- Holds one small gripper beside a rail, so that a setter can move it sideways, lift it and turn it.
- Datum: the rail's top face (Z = 0) and its centre line. The rail is 25 mm wide, and its top slot holds a nut with two M5 threads 10 mm apart along the rail.
- The gripper stands on a vertical round stem, 13.97 mm in diameter. Its axis must be settable from 28 to 48 mm from the rail's centre line.
- Screw heads on the gripper come down to 5.8 mm above Z = 0 around the stem. Other equipment starts 8 mm below Z = 0, from 15 mm beside the rail's centre line outward.
- Worst load: 13 N sideways at the jaws, 114 mm above Z = 0.
- Needed: 400 a year.

The stem needs a clamp and the sideways setting needs slots, so one 6061-T6 piece combines both. The arm is 20 mm wide and 5 mm thick, which stays under the gripper's screw heads. Two slots 5.3 mm wide and 55 mm long, 10 mm apart, cover more than the range asked. Two screws keep the arm from turning.

At the slots 9.4 mm of width remains. 13 N x 112 mm on 39 mm³ gives 37 MPa in bending. A push along the rail twists the arm and stresses it more, but this alloy yields only at about 240 MPa.

Around the stem the piece deepens to 12 mm, all of it downward, ending 7 mm below the rail's top. The 14 mm bore is reamed, with a 1 mm slit to one side. An M5 screw crosses the slit, clear through the outer ear and threaded in the solid side. Tighten it to 2 N m and no more: that is about 2 kN, and 2 kN x 6 mm on the ear's 72 mm³ gives 167 MPa. The 5.5 N m usual for an M5 screw of class 8.8 would bend the ear for good, as it yields at about 2.9 kN.

Outline, slots and bore are milled from the top, the arm's step from below, and the slit and screw hole with the piece on end.

The part in build123d (millimetres):

```python
"""Bracket. X = Y = 0 is the stem's axis and Z = 0 the rail's top face; the rail runs along X, its centre line at Y = -28 to -48."""

import math
from build123d import *

SIDES = (-1, 1)
EDGE = 0.3  # lead-in and edge break
CLEARANCE = {3: 3.4, 4: 4.5, 5: 5.5, 6: 6.6}
ARM_W, ARM_T, ARM_REACH = 20, 5, 74
ARM_SLOT_W, ARM_SLOT_L, ARM_SLOT_PITCH, ARM_SLOT_AT = 5.3, 55, 10, 43.5
CLAMP_H, CLAMP_EAR, CLAMP_R, CLAMP_SCREW_AT, SLIT, SLIT_AT = 12, 16, 2, 11.5, 1, 3.5
CLAMP_BORE = 14


def tangents(corners):
    """For each corner (x, y) or (x, y, radius) of a closed outline: where its arc begins and ends, and the radius, negative if it turns right."""
    result = []
    for before, corner, after in zip(corners[-1:] + corners[:-1], corners, corners[1:] + corners[:1]):
        here, radius = Vector(corner[:2]), sum(corner[2:])
        way_in, way_out = (here - Vector(before[:2])).normalized(), (Vector(after[:2]) - here).normalized()
        turn = math.atan2(way_in.cross(way_out).Z, way_in.dot(way_out))
        reach = radius * math.tan(abs(turn) / 2)
        result.append((here - way_in * reach, here + way_out * reach, math.copysign(radius, turn)))
    return result


def rounded_outline(corners):
    arcs = tangents(corners)
    with BuildSketch() as sketch:
        with BuildLine():
            for (start, end, radius), (next_start, _, _) in zip(arcs, arcs[1:] + arcs[:1]):
                if radius:
                    RadiusArc(start, end, -radius)
                if (next_start - end).length > 1e-6:
                    Line(end, next_start)
        make_face()
    return sketch.sketch


def facing(origin, normal):
    return Location(Plane(origin, z_dir=normal))


CLAMP_OUTLINE = [(-ARM_W / 2, -ARM_W / 2), (CLAMP_EAR, -ARM_W / 2, 1), (CLAMP_EAR, ARM_W / 2, 1), (-ARM_W / 2, ARM_W / 2, ARM_W / 2)]
ARM_OUTLINE = [(-ARM_W / 2, -ARM_REACH, 1), (ARM_W / 2, -ARM_REACH, 1), (ARM_W / 2, -ARM_W / 2, CLAMP_R + 0.1)] + CLAMP_OUTLINE[1:]
CLAMP_SCREW_Z = ARM_T - CLAMP_H / 2

with BuildPart() as bracket:
    with BuildSketch(Plane.XY.offset(ARM_T)):
        add(rounded_outline(ARM_OUTLINE))
    extrude(amount=-CLAMP_H)
    with Locations((0, -ARM_W / 2, 0)):  # the arm is thinner than the clamp
        Box(2 * CLAMP_EAR, ARM_REACH, CLAMP_H, align=(Align.CENTER, Align.MAX, Align.MAX), mode=Mode.SUBTRACT)
    with BuildSketch():
        with Locations(*[(side * ARM_SLOT_PITCH / 2, -ARM_SLOT_AT) for side in SIDES]):
            SlotOverall(ARM_SLOT_L, ARM_SLOT_W, rotation=90)
    extrude(amount=ARM_T, mode=Mode.SUBTRACT)
    with Locations((0, 0, ARM_T)):
        CounterSinkHole(CLAMP_BORE / 2, CLAMP_BORE / 2 + EDGE, counter_sink_angle=90)
    with Locations((0, SLIT_AT, 0)):
        Box(CLAMP_EAR, SLIT, 2 * CLAMP_H, align=(Align.MIN, Align.CENTER, Align.CENTER), mode=Mode.SUBTRACT)
    with Locations(facing((CLAMP_SCREW_AT, ARM_W / 2, CLAMP_SCREW_Z), (0, 1, 0))):
        Hole(CLEARANCE[5] / 2, ARM_W / 2 - SLIT_AT)
        Hole(5 / 2, ARM_W + 1)

result = bracket.part
```
